A drone draws 800 V and its data through a flexible tether. Where the tether climbs past the landing skid, something must hold it still, so that the last stretch cannot tug on the plug above. The tether's hanging weight is taken elsewhere.

Requirements, from a datum midway between the two holes on the skid fitting's flat face:

- The tether is Ø7, holds power cores and an optical fibre, and runs vertically over the datum, against the face.
- The face has two 2.3 mm pilot holes, 9 deep, at 15 mm to either side. It ends 30 mm below the datum, in a square edge.
- Room: 50 mm across, 34 mm along the tether, 20 mm out from the face.
- The tether sways below and must not be kinked or cut at either end.
- The part must insulate.
- Outdoor use, with concrete dust.
- Twelve are needed a year.

The tether must be gripped without hurting the fibre, so the grip is spread along a groove instead of a narrow band. The block is 40 × 26 × 12 mm, with the groove across its 26 mm width.

The groove's crown stands 6.4 mm from the skid fitting. A 7 mm tether is therefore squeezed by 0.6 mm when the block is screwed down flat, however hard the screws are turned. Over the last 8 mm at each end the groove opens by 3 mm, on a radius of about 12 mm, so a swaying tether meets no edge of the block. At the mouths 2.6 mm of material remains over the groove, and 5.6 mm in the middle.

The skid fitting has an edge of its own that can cut. Its face ends square, 17 mm below the block, and a tether that sways towards the skid chafes there, with 800 V inside. The block has room to grow by only 8 mm, and cannot cover that edge. The fitting's designer is therefore asked to round it to a radius of 5 mm over its middle 30 mm, before the fitting is made. The tether then turns only about 12° on the rounded edge before it lies against the fitting's Ø27 socket for the skid. The model below holds only the block.

PA12 insulates. Powder printing makes the flared groove in one piece without a tool. Two 3.4 mm holes, 30 mm apart, take tapping screws into the pilot holes.

The part in CadQuery (millimetres):

```python
"""Tether anchor. It squeezes the tether against the skid fitting, so that the plug takes no pull. It insulates, and both mouths of its groove are flared."""

import cadquery as cq

TETHER_D, TETHER_SQUEEZE = 7, 0.6
ANCHOR_SIZE = (40, 26, 12)
ANCHOR_FLARE = (3, 8)
ANCHOR_SCREWS = (-15, 15)
CLEAR = {2: 2.4, 2.5: 2.9, 3: 3.4, 4: 4.5, 5: 5.5}

(length, width, high), (flare, run_in), r = ANCHOR_SIZE, ANCHOR_FLARE, TETHER_D / 2
groove = (
    cq.Workplane("XY", origin=(0, 0, r - TETHER_SQUEEZE))
    .moveTo(0, 0)
    .lineTo(r, 0)
    .lineTo(r, width / 2 - run_in)
    .tangentArcPoint((r + flare, width / 2), relative=False)
    .lineTo(0, width / 2)
    .close()
    .revolve(360, (0, 0), (0, 1))
    .mirror("XZ", union=True)
)
slot = cq.Workplane("XY").box(
    TETHER_D - 0.2, width, r - TETHER_SQUEEZE, centered=(True, True, False)
)
anchor = (
    cq.Workplane("XY")
    .box(length, width, high, centered=(True, True, False))
    .edges("|Z")
    .fillet(3)
    .faces(">Z")
    .workplane(origin=(0, 0, high))
    .pushPoints([(x, 0) for x in ANCHOR_SCREWS])
    .hole(CLEAR[3])
    .cut(groove)
    .cut(slot)
)

result = anchor
```
